The single on-off button of a small floor robot sits in its top deck and works a latching switch below. Heights are from the deck's top face.

- The deck's round hole is 21.8 mm across and 2.8 mm deep.
- The switch's plunger is on the hole's axis: a 3 mm round peg, its tip 11.1 mm down and its shoulder, 4 mm square, 13.9 mm down.
- The switch body, 8.5 mm square, begins 16.9 mm down.
- Travel is 2 mm, under a finger force of about 2 N.
- At rest the button is level with the deck.
- It is fitted to the switch first; the deck is then lowered over it. After that it must not come out upwards.
- Dry indoor use, with dust.
- 200,000 a year.

The button has to reach almost 14 mm down to a small peg, yet look like a plain disc. I mould it in ABS as a cap 20.6 mm across, which leaves 0.6 mm all round in the hole. The top is dished by 0.4 mm, so that a finger finds it.

Because the deck comes down over it, a flange can do the retaining: it is 24.6 mm across, wider than the hole, and lies 0.5 mm below the hole's lower edge.

A central stem, a little over 5 mm thick, ends on the plunger's shoulder, so the press goes through the shoulder. Its bore is 2.9 mm for the 3 mm peg, and a 1.1 mm slit lets the end spring open and grip. At full travel the stem still clears the switch body by 1 mm. Cap, flange and stem all draw along one axis, so the mould needs no slide.

The model, in OpenSCAD:

```openscad
// Button. The deck's top face is at z = 60, and +z is up.

$fn = 96;
eps = 0.01;

DRAFT = 0.6;
DECK_Z = 60;
BUTTON_R = 10.3;
BUTTON_FLANGE_Z = 56.7;
BUTTON_FLANGE_T = 1.1;
PLUNGER_D = 3;
PLUNGER_Z = 46.1;

r = BUTTON_R;
flange_z = BUTTON_FLANGE_Z;
under_z = BUTTON_FLANGE_Z - BUTTON_FLANGE_T;
dish = 0.4;

function lean(height, degrees) = height * tan(degrees);

function unit(v) = v / norm(v);

// Arc points that round the corner b between a and c, on a clockwise outline
function fillet(a, b, c, radius, steps = 16) =
    let (
        u = unit(a - b),
        v = unit(c - b),
        half = acos(u * v) / 2,
        centre = b + unit(u + v) * radius / sin(half),
        from = b + u * radius / tan(half) - centre,
        to = b + v * radius / tan(half) - centre,
        a0 = atan2(from[1], from[0]),
        a1 = atan2(to[1], to[0])
    )
    [for (i = [0 : steps])
        let (t = a0 + (a1 - a0) * i / steps)
        centre + radius * [cos(t), sin(t)]];

// A rectangular cutter, open below z0 and narrowing towards z1
module slit(width, depth, z0, z1) {
    low = 2 * lean(eps, DRAFT);
    high = 2 * lean(z1 - z0, DRAFT);
    translate([0, 0, z0 - eps])
        linear_extrude(height = z1 - z0 + eps,
                       scale = [(width - high) / (width + low), (depth - high) / (depth + low)])
            square([width + low, depth + low], center = true);
}

module cap() {
    top = [0, DECK_Z - dish];
    rim = [r - 0.1, DECK_Z];
    skirt = [r, flange_z];
    rotate_extrude()
        polygon(concat(
            [top],
            fillet(top, rim, skirt, 0.5),
            [skirt, [r + 1.9, flange_z], [r + 2, under_z], [r - 1.3, under_z],
             [r - 1.4, DECK_Z - 1.5], [0, DECK_Z - dish - 1.4]]
        ));
}

module stem() {
    d = PLUNGER_D + 2.4;
    height = DECK_Z - 1 - PLUNGER_Z;
    translate([0, 0, PLUNGER_Z])
        cylinder(h = height, r1 = d / 2 - lean(height, DRAFT), r2 = d / 2);
}

// A straight seat with a lead-in, then a drafted core up to the cap
module bore(d, lead = 0.3) {
    seat_z = PLUNGER_Z + 3;
    end_z = DECK_Z - dish - 1.4;
    rotate_extrude()
        polygon([
            [0, PLUNGER_Z - eps],
            [d / 2 + lead + eps, PLUNGER_Z - eps],
            [d / 2, PLUNGER_Z + lead],
            [d / 2, seat_z],
            [d / 2 - lean(end_z - seat_z, DRAFT), end_z],
            [0, end_z]
        ]);
}

difference() {
    union() {
        cap();
        // The slit stem springs on to the switch's plunger
        stem();
    }
    bore(PLUNGER_D - 0.1);
    slit(2 * PLUNGER_D, 1.1, PLUNGER_Z, PLUNGER_Z + 4);
}
```
